The last member of a tool-support arm rises from a swivelling socket and carries the tool's sling. We make 120 a year.

Datum is the bottom of the socket's head, on the swivel axis. The head has an 18.1 mm bore from 5 to 37 mm height. A 5 mm pin crosses it at 20 mm, square to the direction in which the post reaches out.

The sling should hang at least 300 mm from the axis. It is a sewn eye of 20 mm webbing, 1.5 mm thick, and the tool's axis hangs about 270 mm below the point where the eye rests. We want that axis within 50 mm of the datum's height. The eye must go on without tools and must not jump off when the tool is bounced.

The load is 16 kg, so 157 N. Hands and oily gloves hold the post all day.

One tube can be upright, arm and hook together, with no weld to crack where the bending is greatest. I use cold-drawn 304, which stands constant handling without paint. The 18 mm outside fits the socket, and the wall is 4 mm.

The loop hangs 333 mm from the axis, so the load bends the foot with 52 N m, about 55 with the post's own weight. Over a section modulus of 518 mm³ that is 106 MPa. The cross-pin's hole lies on the neutral axis, where it costs least.

The tube stands upright, turns through a 60 mm radius and climbs at 7 degrees; the two straight runs would meet 323 mm up. The loop's lowest point then carries the eye about 287 mm up, which puts the tool's axis some 17 mm above the datum.

The end is wound to a pigtail of 43 mm radius and 440 degrees. The turns overlap with a 9 mm gap. Flat webbing can be threaded in along it, but a bouncing eye finds no open end.

The model, in CadQuery:

```python
"""Hook post."""

import math

import cadquery as cq

POST_D, POST_WALL, POST_H, POST_BEND_R, POST_RISE, POST_REACH = 18, 4, 323, 60, 7, 330
POST_FOOT = 5
POST_PIN_D = 5
POST_PIN_L = 24
POST_PIN_Z = 20
PIGTAIL_R, PIGTAIL_PITCH, PIGTAIL_TURN = 43, 27, 440
RISE_COS, RISE_SIN = math.cos(math.radians(POST_RISE)), math.sin(math.radians(POST_RISE))
POST_END = cq.Plane(
    origin=(POST_REACH * RISE_COS, 0, POST_H + POST_REACH * RISE_SIN),
    xDir=(0, 1, 0),
    normal=(RISE_COS, 0, RISE_SIN),
)
PIGTAIL = cq.Plane(
    origin=POST_END.toWorldCoords((0, -PIGTAIL_R, 0)),
    xDir=POST_END.yDir,
    normal=(0, -1, 0),
)

bend = POST_BEND_R * math.tan(math.radians(90 - POST_RISE) / 2)  # corner to tangent point
path = (
    cq.Workplane("XZ")
    .moveTo(0, POST_FOOT)
    .lineTo(0, POST_H - bend)
    .tangentArcPoint((bend * RISE_COS, POST_H + bend * RISE_SIN), relative=False)
    .lineTo(POST_REACH * RISE_COS, POST_H + POST_REACH * RISE_SIN)
)
coil = cq.Wire.makeHelix(
    PIGTAIL_PITCH, PIGTAIL_PITCH * PIGTAIL_TURN / 360, PIGTAIL_R, lefthand=True
).moved(PIGTAIL.location)

post = (
    cq.Workplane("XY", origin=(0, 0, POST_FOOT))
    .circle(POST_D / 2)
    .circle(POST_D / 2 - POST_WALL)
    .sweep(path)
)
pigtail = (
    cq.Workplane(POST_END)
    .circle(POST_D / 2)
    .circle(POST_D / 2 - POST_WALL)
    .sweep(coil, isFrenet=True)
)
pin = (
    cq.Workplane("XZ", origin=(0, 0, POST_PIN_Z))  # on the neutral axis
    .circle(POST_PIN_D / 2)
    .extrude(POST_PIN_L / 2, both=True)
)

result = post.union(pigtail).cut(pin)
```
